This half of a small robot's gearbox carries the gears and holds the body on one leg. The datum is the output axis at the seam, with x toward the motor, y toward the battery box and z outward. The output shaft (5.44 mm at z = 8) passes out at x = 0. A 2 mm steel gear pin stands at x = 11.25 and ends at z = 10.2. Gears reach 9.15 mm from the output axis, 7.3 mm from the pin's axis, and z = 7.9. The motor, 20 mm across and 15 over its flats, has its front face at x = 25.8 and a 6.2 mm bush. A soft strap 8 mm wide and 0.9 thick pulls it in and needs a hold at x = 30.6. The leg's inner face lies at z = 21.9, with a 2.18 mm hole at x = 19.95, y = 1.40 that loads the case with 14 N sideways; the shaft adds about 10 N. It's used indoors, and 50,000 are needed a year.

The case has to line up two gear shafts and a motor, and reach a leg 12.5 mm outside its wall. I mould it in ABS, parted at the seam, with 1.35 mm walls and 0.5° of draft.

The shaft runs directly in a 5.59 mm hole in the wall. The gear pin needs more depth than the wall has, so a 4 mm nub outside closes over its end. The neck round the motor has 1.2 mm over the flats, and a hook there holds the strap. A window under the hook's lip lets the mould's own steel form it without a slide.

A 5 mm stud rises to the leg and ends in a 2.16 mm peg, 4 mm long. With 14 N at 2 mm, the peg sees 28 MPa. The stud is cored at 2.4 mm from inside, to avoid a thick lump on a thin wall.

Two 1.4 mm pegs in the nose corners locate the other half, clear of the gears, and two 1.6 mm pilots take 2 mm screws. The nose also has a lug with a 2.2 mm hole.

The part in build123d (millimetres):

```python
"""Gear case. The half that the gears are laid into: nose lug, pegs, a nub over the gear pin and the screws' pilot holes."""

import math
from build123d import *

DRAFT, FINE_DRAFT = 1, 0.5
PIN_D = 2
RUN_D = 2.18
LEAD_IN = 0.3
END_PLAY = 0.2
FIT = 0.1
PLAY = 0.2
LEG_WIDE = 7
LEG_SLOPE = 45
PIVOT_PITCH = 20
SLEEVE_LONG = 3.5
BODY_SLOPE = 49
CASE_HIGH, CASE_WIDE, CASE_WALL = 22.4, 18.7, 1.35
NOSE_R, CASE_EDGE_R = 4, 0.8
MOTOR_AT, NECK_END, NECK_WALL = 25.8, 37, 1.2
LUG_OUT, LUG_WIDE, LUG_THICK, LUG_HOLE, LUG_R = 4.4, 5, 2.5, 2.2, 1
MOUNT_AT, MOUNT_APART, MOUNT_D = 20.3, 17.5, 3  # TT gear motor mounting holes
SCREW_AT, SCREW_APART, SCREW_SEAT = 22.7, 10.6, 7.4
SCREW_D = 2
SCREW_HEAD_D = 3.8
PILOT_D = 1.6
PEG_AT, PEG_D, PEG_LONG, PEG_BOSS_D = 8.5, 1.4, 2, 3.8
CORE_HOLE_AT, CORE_HOLE_APART, CORE_HOLE_D = 23.9, 17.8, 1.6
PIN_BOSS_D = 4
NUB_HIGH = 2
HOOK_AT, HOOK_WIDE, HOOK_THICK, HOOK_LIP = 30.6, 4, 1.2, 1.2
STRAP_THICK = 0.9
SHAFT_D = 5.4
SHAFT_LONG = 36.4
FLAT_LONG = 8
STUD_D, STUD_FOOT, STUD_CORE_D, STUD_FLOOR, STUD_PEG_LONG, STUD_PLAY = 5, 0.7, 2.4, 1.5, 4, 0.02  # on each case half, into the first pivot hole of an inner rear leg
GEAR_CENTRES = 11.25
GEAR_PIN_END = 10.2
SHAFT_PLAY = 0.15
SEAT_PLAY = 0.05  # of the motor's bush in the case
MOTOR_D = 20
MOTOR_FLATS = 15
BUSH_D = 6.2


def sin(degrees):
    return math.sin(math.radians(degrees))


def cos(degrees):
    return math.cos(math.radians(degrees))


def tan(degrees):
    return math.tan(math.radians(degrees))


INNER_X = SHAFT_LONG / 2 + SLEEVE_LONG + END_PLAY + LEG_WIDE / 2
STUD_END = INNER_X - LEG_WIDE / 2
STUD_X, STUD_Y = PIVOT_PITCH * cos(BODY_SLOPE - LEG_SLOPE), PIVOT_PITCH * sin(BODY_SLOPE - LEG_SLOPE)
CASE_INSIDE = CASE_WIDE / 2 - CASE_WALL
NECK_FLAT = (MOTOR_FLATS + PLAY) / 2 + NECK_WALL
HOOK_UNDER = NECK_FLAT + STRAP_THICK + FIT


def block(x0, x1, y0, y1, z0, z1, draft=0):
    """A block with these sizes at z0, which narrows by the draft on its way to z1."""
    with BuildPart() as part:
        with BuildSketch(Plane.XY.offset(z0)):
            with Locations(((x0 + x1) / 2, (y0 + y1) / 2)):
                Rectangle(x1 - x0, y1 - y0)
        extrude(amount=z1 - z0, taper=draft)
    return part.part


def post(x, y, d, z0, z1, draft=0):
    """A round boss or core pin, d across at z0, which narrows by the draft on its way to z1."""
    place = Plane((x, y, z0), z_dir=(0, 0, z1 - z0))
    high = abs(z1 - z0)
    if draft:
        return Solid.make_cone(d / 2, d / 2 - high * tan(draft), high, place)
    return Solid.make_cylinder(d / 2, high, place)


def mouth(x, y, d, z, way, size=LEAD_IN):
    """The lead-in of a hole that starts at z and runs the given way."""
    return post(x, y, d + 2 * size, z, z + way * (size + 0.05), 45)


def flat_sided(d, flats, plane=Plane.XY):
    """A circle with two flats: the section of the motor and of the neck round it."""
    with BuildSketch(plane) as sketch:
        Circle(d / 2)
        Rectangle(d + 1, flats, mode=Mode.INTERSECT)
    return sketch.sketch


def both_sides(x, apart):
    return [(x, apart / 2), (x, -apart / 2)]


def case_outline(inset):
    nose = -CASE_HIGH / 2 + inset
    with BuildSketch() as outline:
        with Locations((nose, 0)):
            Rectangle(MOTOR_AT - inset - nose, CASE_HIGH - 2 * inset, align=(Align.MIN, Align.CENTER))
        fillet(outline.vertices().group_by(Axis.X)[0], NOSE_R - inset)
    return outline.sketch


def neck_round(d, flats, x0, x1):
    """The half of the motor's section above the parting, from x0 to x1, with drafted ends."""
    with BuildPart() as neck:
        extrude(flat_sided(d, flats, Plane.YZ), amount=2 * NECK_END)
        add(block(x0, x1, -d, d, 0, d, FINE_DRAFT), mode=Mode.INTERSECT)
    return neck.part


def hook_window():
    """The steel that reaches through the neck to form the underside of the strap's hook."""
    return [block(HOOK_AT - HOOK_LIP - 0.8, HOOK_AT, -HOOK_WIDE / 2 - 0.6, HOOK_WIDE / 2 + 0.6, MOTOR_FLATS / 2, NECK_FLAT),
            block(HOOK_AT - HOOK_LIP, HOOK_AT, -HOOK_WIDE / 2, HOOK_WIDE / 2, NECK_FLAT, HOOK_UNDER)]


def shaft_d(z, way):
    """The output shaft has its full size where the flats begin, and tapers the given way by the mould's draft."""
    return SHAFT_D + 2 * (SHAFT_LONG / 2 - FLAT_LONG - way * z) * tan(FINE_DRAFT)


def stud_core(side):
    return post(STUD_X, side * STUD_Y, STUD_CORE_D, CASE_INSIDE, STUD_END - STUD_FLOOR, DRAFT)


def stud(side):
    """Its peg in the leg takes the drive's reaction and the body's weight; a rubber band draws the leg against its shoulder."""
    with BuildPart() as part:
        add(post(STUD_X, side * STUD_Y, STUD_D, CASE_WIDE / 2, STUD_END, DRAFT))
        add(post(STUD_X, side * STUD_Y, STUD_D + 2 * STUD_FOOT, CASE_WIDE / 2, CASE_WIDE / 2 + 2 * STUD_FOOT, 30))
        add(post(STUD_X, side * STUD_Y, RUN_D - STUD_PLAY, STUD_END, STUD_END + STUD_PEG_LONG, FINE_DRAFT))
        chamfer(part.edges().sort_by(Axis.Z)[-1], LEAD_IN)
    return part.part


def case_half(side, head_seats=False):
    """What both halves share; z = 0 is the seam, and the battery box lies on the given side of y."""
    top = CASE_WIDE / 2
    corner_x, corner_y = MOUNT_AT - MOUNT_D / 2 - 1, SCREW_APART / 2 - SCREW_D
    with BuildPart() as case:
        extrude(case_outline(0), amount=top, taper=FINE_DRAFT)
        fillet(case.edges().group_by(Axis.Z)[-1], CASE_EDGE_R)
        add(neck_round(CASE_HIGH - FIT, 2 * NECK_FLAT, MOTOR_AT - 1, NECK_END))
        extrude(case_outline(CASE_WALL), amount=CASE_INSIDE, taper=FINE_DRAFT, mode=Mode.SUBTRACT)
        wall = CASE_HIGH / 2 - CASE_WALL / 2
        for way in (1, -1):
            add(block(corner_x + 2.2, MOTOR_AT - 0.5, *sorted((way * corner_y, way * wall)), CASE_INSIDE, 0, FINE_DRAFT))
            add(block(corner_x, MOTOR_AT - 0.5, *sorted((way * (MOUNT_APART - MOUNT_D - 2.2) / 2, way * wall)), CASE_INSIDE, 0, FINE_DRAFT))
        add(stud(side))
        add([post(x, y, SCREW_HEAD_D + 2, SCREW_SEAT - 1, CASE_INSIDE, -DRAFT) for x, y in both_sides(SCREW_AT, SCREW_APART) if head_seats])
        add([post(x, y, PEG_BOSS_D, CASE_INSIDE, 0, FINE_DRAFT) for x, y in both_sides(-PEG_AT, 2 * PEG_AT)])
        add(neck_round(MOTOR_D + PLAY, MOTOR_FLATS + PLAY, MOTOR_AT, NECK_END + 1), mode=Mode.SUBTRACT)
        with BuildSketch(Plane.YZ.offset(MOTOR_AT - 2 * CASE_WALL)):
            Circle((BUSH_D + SEAT_PLAY) / 2)
        extrude(amount=3 * CASE_WALL, mode=Mode.SUBTRACT)
        add([post(x, y, MOUNT_D, 0, top, -FINE_DRAFT) for x, y in both_sides(MOUNT_AT, MOUNT_APART)], mode=Mode.SUBTRACT)
        add([post(x, y, CORE_HOLE_D, 0, CASE_INSIDE - 1, DRAFT) for x, y in both_sides(CORE_HOLE_AT, CORE_HOLE_APART)], mode=Mode.SUBTRACT)
        add(block(HOOK_AT, HOOK_AT + HOOK_THICK, -HOOK_WIDE / 2, HOOK_WIDE / 2, NECK_FLAT, HOOK_UNDER))
        add(block(HOOK_AT - HOOK_LIP, HOOK_AT + HOOK_THICK, -HOOK_WIDE / 2, HOOK_WIDE / 2, HOOK_UNDER, HOOK_UNDER + 1))
        add([hook_window()[0], stud_core(side)], mode=Mode.SUBTRACT)
    return case.part


top, nose = CASE_WIDE / 2, -CASE_HIGH / 2
with BuildPart() as case:
    add(case_half(1))
    with BuildSketch() as lug:
        with Locations((nose + CASE_WALL, 0)):
            Rectangle(LUG_OUT + CASE_WALL, LUG_WIDE, align=(Align.MAX, Align.CENTER))
        fillet(lug.vertices().group_by(Axis.X)[0], LUG_R)
    extrude(amount=LUG_THICK / 2, both=True)
    add(post(nose - LUG_OUT / 2, 0, LUG_HOLE, -LUG_THICK, LUG_THICK), mode=Mode.SUBTRACT)
    add([post(x, y, PEG_D, 0, -PEG_LONG, DRAFT) for x, y in both_sides(-PEG_AT, 2 * PEG_AT)])
    add(post(GEAR_CENTRES, 0, PIN_BOSS_D, top, top + NUB_HIGH, DRAFT))
    fillet(case.edges().filter_by_position(Axis.Z, top + NUB_HIGH - FIT, top + NUB_HIGH + FIT).sort_by(Axis.X)[0], 0.4)
    bore = shaft_d(CASE_INSIDE, 1) + SHAFT_PLAY
    add([post(0, 0, bore, CASE_INSIDE, top), mouth(0, 0, bore, CASE_INSIDE, 1, 0.2)], mode=Mode.SUBTRACT)
    add([post(GEAR_CENTRES, 0, PIN_D + 0.03, CASE_INSIDE, GEAR_PIN_END), mouth(GEAR_CENTRES, 0, PIN_D, CASE_INSIDE, 1, 0.2)], mode=Mode.SUBTRACT)
    for x, y in both_sides(SCREW_AT, SCREW_APART):
        add([post(x, y, PILOT_D, 0, top), mouth(x, y, PILOT_D, 0, 1)], mode=Mode.SUBTRACT)
    add([post(x, y, CORE_HOLE_D, top, CASE_INSIDE - 1, DRAFT) for x, y in both_sides(CORE_HOLE_AT, CORE_HOLE_APART)], mode=Mode.SUBTRACT)

result = case.part
```
